Three fingers of a prize claw hang from one hub, which a solenoid rod pulls upward with about 45 N to close them. From the rod's lower end face, 14 mm across and threaded M5 in its middle, the finger pivots lie 4 mm down and 20 mm out, 120 degrees apart; each finger arm is 3 mm thick with a round end 10 mm wide, swings through 31 degrees, and turns on a 3 mm rivet made to hold 10 mm between its heads. The claw lands on prizes in every game and is in full view indoors. Plan for 200 hubs a year.

Each arm needs support on both sides, or its rivet would bend and the finger would wander. That asks for three forks on a common hub. I cut the star from 8 mm S235 plate by laser, drill it in a jig and mill the fork slots; chrome plating finishes it.

The hub is 20 mm across with a 5.5 mm hole for the M5 screw. Three lugs 10 mm wide, the rivet's grip, reach 24.5 mm out and join the hub with 4 mm fillets.

Slots 3.3 mm wide give a 3 mm arm 0.15 mm a side and leave cheeks of 3.35 mm. They start 12 mm from the centre, so the arm's 5 mm end radius turns freely.

The 3.1 mm rivet holes run across the lugs at half thickness, which puts them 4 mm under the rod's end. The solenoid's share of 15 N a finger presses the cheeks with only 15 / (3 x 6.7) = 0.7 MPa, so landing knocks, not the pull, justify the thickness.

The model, in CadQuery:

```python
"""Claw spider, drawn about the middle of its thickness, where the rivets lie; the rod's end face is at z = 4.

The -142 in SPIDER_PIN is the rivets' height from the top of the claw, and is not used here.
"""

import math
import cadquery as cq

CLEAR = {3: 3.4, 3.5: 4, 4: 4.5, 4.2: 4.5, 5: 5.5, 6: 6.6, 8: 9}  # clearance holes, ISO 273
END_TAP = 5
FINGERS = 3
LUG_END = 4.5
SPIDER_PIN, SPIDER_T, SPIDER_HUB, FORK_WIDTH, FORK_SLOT, FORK_ROOT = (20, -142), 8, 20, 10, 3.3, 12
RIVET_HOLE = 3.1

FINGER_ANGLES = [360 * k / FINGERS for k in range(FINGERS)]


def star(hub_d, reach, width, r, thickness):
    """A hub with one lug for each finger."""
    body = cq.Workplane("XY").circle(hub_d / 2).extrude(thickness / 2, both=True)
    lug = cq.Workplane("XY").box(reach, width, thickness, centered=(False, True, True))
    for a in FINGER_ANGLES:
        body = body.union(lug.rotate((0, 0, 0), (0, 0, 1), a))
    return (
        body.edges("|Z")
        .filter(lambda e: abs(math.hypot(e.Center().x, e.Center().y) - hub_d / 2) < 0.01)
        .fillet(r)
    )


def make_claw_spider():
    part = star(SPIDER_HUB, SPIDER_PIN[0] + LUG_END, FORK_WIDTH, 4, SPIDER_T)
    bore = cq.Workplane("XY").circle(CLEAR[END_TAP] / 2).extrude(SPIDER_T / 2, both=True)
    part = part.cut(bore)

    slot = (
        cq.Workplane("XY")
        .center(FORK_ROOT + SPIDER_PIN[0] / 2, 0)
        .slot2D(SPIDER_PIN[0], FORK_SLOT)
        .extrude(SPIDER_T / 2, both=True)
    )
    rivet = (
        cq.Workplane("XZ")
        .center(SPIDER_PIN[0], 0)
        .circle(RIVET_HOLE / 2)
        .extrude(FORK_WIDTH / 2, both=True)
    )
    for a in FINGER_ANGLES:
        part = part.cut(slot.rotate((0, 0, 0), (0, 0, 1), a))
        part = part.cut(rivet.rotate((0, 0, 0), (0, 0, 1), a))
    return part


result = make_claw_spider()
```
